A toy robot's leg turns on a stub held in the pelvis, and one bolt through the leg screws into that stub. This is the stub's front half; 200,000 a year. Datum: the leg's inner face, on the hip axis, outward positive; mm.

- Back half: meets on the upright plane through the axis; pins 1.94 across, 2.5 long, at −8.5 and −16.
- Pelvis: bore 19.1 from −0.5 inward; slot from −18.85 to −21.55, flat 9.85 above the axis and 10.85 below.
- Leg: bore 13.2, from 0 to 18.2; at its inner end a stop recess, radius 9.3, 5.2 deep, spanning 150°. Swing: 110°.
- Spring nose: 1.5 wide, 45° flanks, at 9 to 13, pressing at radius 6.35.
- Bolt: thread 9 × 2.5, starting 13.5 under the head; length 23. It parts at 950 N.
- The bolt must not clamp the leg. The mould can't unscrew.

An internal thread can't be drawn and the mould can't unscrew, so the stub is split along its axis and moulded in ABS, with one slide for its notched end. This half carries three thread ridges of 160° that stop short of the parting. With the other half's three they bear on 55 mm², or 17 MPa when the bolt parts.

The journal is 13 mm at its root and 18.5 mm long. That is 0.3 mm more than the leg's bore, so the bolt's head seats on the stub and the leg stays free.

Notches every 18°, 0.6 mm deep with 45° flanks, take the spring's nose. A key of 40° in the 150° recess leaves the 110° of swing. The flange's flats are unequal, 9.7 and 10.7 mm from the axis, so the stub fits the pelvis only with its key up. Two sockets of 2 mm line the halves up for cementing.

The part in CadQuery (millimetres):

```python
"""Hip spigot front."""

import math
import cadquery as cq

RIB = 1.1
DRAFT = 1
BORE_DRAFT = 0.7
LEAD_IN = 0.5
DOWEL_D = 2  # line up the halves of a limb or a spigot
THREAD_D, THREAD_ROOT_D, THREAD_PITCH = 9, 7, 2.5  # right-handed
GROOVE_W, FLANK_SLOPE, THREAD_PLAY = 0.8, 0.5, 0.3  # width at the root
NUT_TURNS, RIDGE_ANGLE = 3, 160  # every nut is moulded in two halves, each with a ridge in every turn; they bear 1350 N, and the bolt parts at 950 N
BOLT_HOLE_D = 9.4
NOSE_W = 1.5
NOSE_L = 4
NOTCH_FLANK = 45
NOTCH_DEPTH = 0.6
SPIGOT_CLICK = 18
JOURNAL_D = 13
FIRST_RIDGE = 5.5 * THREAD_PITCH  # under the bolt's head
BARREL_D, BARREL_L = 19, 19
BARREL_BORE = 16.6
FLANGE_TOP = 9.7
HIP_FLANGE = (26, 10.7, 2.4)
HIP_END_WALL = 3.2
SPIGOT_DOWELS = [(0, -8.5), (0, -16)]
KEY_R, KEY_H, KEY_ANGLE = 9, 5, 40
HIP_FACE, HIP_SEAT = 11, 7.5  # the face at the spigot's shoulder, and the underside of the bolt's head


def tan(angle):
    return math.tan(math.radians(angle))


def polar(radius, angle):
    return radius * math.cos(math.radians(angle)), radius * math.sin(math.radians(angle))


def rect(u0, v0, u1, v1):
    return [(u0, v0), (u1, v0), (u1, v1), (u0, v1)]


def post(plane, at, d, length, draft=BORE_DRAFT):
    """A round boss or hole, d across at its foot."""
    foot = cq.Workplane(plane).center(*at).plane
    return cq.Workplane(obj=cq.Solid.makeCone(d / 2, d / 2 - length * tan(draft), length, foot.origin, foot.zDir))


def socket(at, outer, bore, reach):
    """A boss that is cored down to the wall, for a screw or a pin."""
    boss = post("XZ", at, outer, reach, -BORE_DRAFT)
    return boss.cut(post("XZ", at, bore, reach)).cut(post("XZ", at, bore + 0.6, 0.6, 45))


def flanks(root, top, play):
    """The section of the ridge that runs in the thread's groove, between two radii, and bears on its lower flank."""
    low, high = (GROOVE_W / 2 + (r - THREAD_ROOT_D / 2) * FLANK_SLOPE for r in (root, top))
    return [(root, -low + play / 15), (top, -high + play / 15), (top, high - play), (root, low - play)]


def notch(radius):
    """The outline of a notch in a rim, for the nose of a click spring."""
    narrow, wide = (NOSE_W / 2 + s * NOTCH_DEPTH / tan(NOTCH_FLANK) for s in (-1, 1))
    floor, top = radius - NOTCH_DEPTH, radius + NOTCH_DEPTH
    return [(floor, narrow), (floor, -narrow), (top, -wide), (top, wide)]


# The limb turns on the journal, between the shoulder at z = 0 and the bolt's head. The key lies on the x axis.
length = HIP_FACE + HIP_SEAT
flange_d, low, thick = HIP_FLANGE
end, start = -BARREL_L - thick, HIP_FACE - NOSE_L / 2 - 1

spigot = post("XY", (0, 0), JOURNAL_D, length).faces(">Z").edges().chamfer(0.3)

groove = (
    cq.Workplane("XY", origin=(0, 0, start))
    .polyline(notch(JOURNAL_D / 2 - start * tan(BORE_DRAFT))).close()
    .workplane(offset=length + 1 - start)
    .polyline(notch(JOURNAL_D / 2 - (length + 1) * tan(BORE_DRAFT))).close()
    .loft(ruled=True)
)
for angle in range(0, 360, SPIGOT_CLICK):
    spigot = spigot.cut(groove.rotate((0, 0, 0), (0, 0, 1), angle))

key = (
    cq.Workplane("XY")
    .polyline([(0, 0), polar(2 * KEY_R, -KEY_ANGLE / 2), polar(2 * KEY_R, KEY_ANGLE / 2)]).close()
    .extrude(KEY_H, taper=DRAFT)
    .intersect(post("XY", (0, 0), 2 * KEY_R, KEY_H, DRAFT))
)
barrel = cq.Workplane("XY").circle(BARREL_D / 2).extrude(-BARREL_L - 0.5)
spigot = spigot.union(key).union(barrel)

# The half on one side of the parting, y = 0
spigot = spigot.cut(cq.Workplane("XY").box(100, 50, 100, centered=(True, False, True)))

flange = (
    cq.Workplane("XZ")
    .polyline(rect(-low, end, FLANGE_TOP, -BARREL_L)).close()
    .extrude(flange_d / 2 + 1, taper=0.6)
    .intersect(cq.Workplane("XY", origin=(0, 0, end - 1)).circle(flange_d / 2).extrude(thick + 2))
)
room = (
    cq.Workplane("XZ")
    .polyline(rect(-10, end - 1, 10, -HIP_END_WALL)).close()
    .extrude(10, taper=DRAFT)
    .intersect(cq.Workplane("XY", origin=(0, 0, end - 2)).circle(BARREL_BORE / 2).extrude(2 - end))
)
nut_bore = cq.Workplane("XY", origin=(0, 0, -5)).circle(BOLT_HOLE_D / 2).extrude(length + 5)

# The clearance over the bolt's crests in a long nut, whose plain bore guides the shank
room_top = length - FIRST_RIDGE + THREAD_PITCH * 0.7
room_low = length - FIRST_RIDGE - THREAD_PITCH * (NUT_TURNS + 0.2)
radius, step = THREAD_D / 2 + THREAD_PLAY, LEAD_IN
thread_room = (
    cq.Workplane("XZ")
    .polyline([
        (0, room_top + step), (radius - step, room_top + step), (radius, room_top),
        (radius, room_low), (radius - step, room_low - step), (0, room_low - step),
    ])
    .close()
    .revolve(360, (0, 0, 0), (0, 1, 0))
)
spigot = spigot.union(flange).cut(room).cut(nut_bore).cut(thread_room)

# The thread of a nut, in half turns that stop short of its parting
rise = THREAD_PITCH * RIDGE_ANGLE / 360
ridge = (
    cq.Workplane("XZ")
    .polyline(flanks(THREAD_ROOT_D / 2 + 0.2, BOLT_HOLE_D / 2 + 0.3, THREAD_PLAY)).close()
    .sweep(cq.Wire.makeHelix(THREAD_PITCH, rise, THREAD_D / 2), isFrenet=True)
    .rotate((0, 0, 0), (0, 0, 1), -90 - RIDGE_ANGLE / 2)
    .translate((0, 0, length - FIRST_RIDGE - rise / 2))
)
for k in range(NUT_TURNS):
    spigot = spigot.union(ridge.translate((0, 0, -(k + 0.5) * THREAD_PITCH)))

# Sockets for the dowels
inside = cq.Workplane("XY").circle((BARREL_D + BARREL_BORE) / 4).extrude(-BARREL_L)
for at in SPIGOT_DOWELS:
    spigot = spigot.union(socket(at, DOWEL_D + 2 * RIB, DOWEL_D, 20).intersect(inside))

result = spigot
```
